Design the seat for a robot's battery. The pack is 220 wide, 160 long and 135 high and weighs 7 kg. It stands on a foam pad, 3 mm thick when loaded. The robot may stand across a 30 degree slope, which pushes the pack sideways with 7 x 9.81 x sin 30 = 34 N, and more over bumps.

Measured from the pack's centre, the tray below has M5 threads at x = ±18, y = ±96, and a window of 160 x 140 in its middle. A strap 60 wide runs over the pack lengthwise. It comes down close to both ends and shares those four screws, its feet on top of your part. Everything is lowered through a hatch 244 wide. The hull is dry inside. Ten a year.

The strap already holds the pack down and lengthwise, which leaves the sideways push. A channel does that with two bends: a floor and two walls, in 2 mm aluminium 5052, which bends well. It is laser-cut and needs no coat in a dry hull.

Inside it is 222 wide, so the pack drops in with 1 mm a side. Outside it is 226 and passes the hatch with 9 mm a side. The walls are 30 high overall. That is enough to catch the pack's lower edge, and they need not carry its height because the strap does.

The floor is 210 long, 50 more than the pack, so that the strap's feet and their screws find room beyond its ends. The four 5.5 mm holes lie 9 mm from the edge. The floor also bridges the tray's window.

The model, in CadQuery:

```python
"""Battery cradle."""

import cadquery as cq

CLEAR = {3: 3.4, 4: 4.5, 5: 5.5, 6: 6.6, 8: 9, 10: 11, 12: 12.3}
BATTERY = (220, 160, 135)
CRADLE_T = 2
CRADLE_H = 30
CRADLE_L = 210
STRAP_SCREWS = [(x, y) for x in (-18, 18) for y in (-96, 96)]

half = BATTERY[0] / 2 + 1

inside = (
    cq.Workplane("XY", origin=(0, 0, CRADLE_T))
    .box(2 * half, CRADLE_L, CRADLE_H - CRADLE_T, centered=(True, True, False))
    .edges("|Y and <Z")
    .fillet(CRADLE_T)
)

cradle = (
    cq.Workplane("XY")
    .box(2 * (half + CRADLE_T), CRADLE_L, CRADLE_H, centered=(True, True, False))
    .edges("|Y and <Z")
    .fillet(2 * CRADLE_T)
    .cut(inside)
    .faces("<Z")
    .workplane(origin=(0, 0, 0))
    .pushPoints(STRAP_SCREWS)
    .hole(CLEAR[5])
)

result = cradle
```
